A printed label marks the handle of a car-charging connector that is gripped with wet hands and dragged over gravel, between -25 and +40 C. It lies in a recess on the handle's back, centred 58 mm behind the mouth, about 29.5 mm long and 25.6 mm wide and 0.3 mm deep in the middle, but only about 0.15 mm along most of its two long sides, as the handle's surface rounds off faster than the floor; the joint of the handle's two plastic shells runs lengthwise under that middle, and the floor falls away from it by 0.6 degrees to each side. Yearly need: 30,000.

This label has to lie down over a joint and a slight ridge, and stay there while hands rub it. I use polyester film, which stands water and wear, bonded with adhesive and cut from the roll on a steel-rule die.

The label is 0.1 mm thick, a 0.05 mm film on 0.05 mm of adhesive, and thin enough to bend over the ridge, where a stiff plate would rock. In the middle of the 0.3 mm recess it lies 0.2 mm below the handle's surface, so a hand sliding along the back doesn't catch it there. Along most of the two long sides the recess is only about 0.15 mm deep, so a 0.2 mm label would stand about 0.05 mm proud, and hands and gravel could lift its edges. At 0.1 mm those edges lie about 0.05 mm below the surface.

The outline is 29 x 25 mm. That leaves about 0.3 mm to the recess on every side, room for placing it by hand without an edge climbing the wall. The corners are rounded to 2 mm, because a sharp corner is the first place to peel.

The part in OpenSCAD (millimetres):

```openscad
// Handle label.

$fn = 96;

FILM = 0.1;  // with its adhesive; the recess is only about 0.15 deep along its long sides
LABEL = [29, 25, 2];  // x size, y size, corner radius

module rounded_rectangle(size) {
    offset(r = size[2])
        square([size[0] - 2 * size[2], size[1] - 2 * size[2]], center = true);
}

linear_extrude(height = FILM)
    rounded_rectangle(LABEL);
```
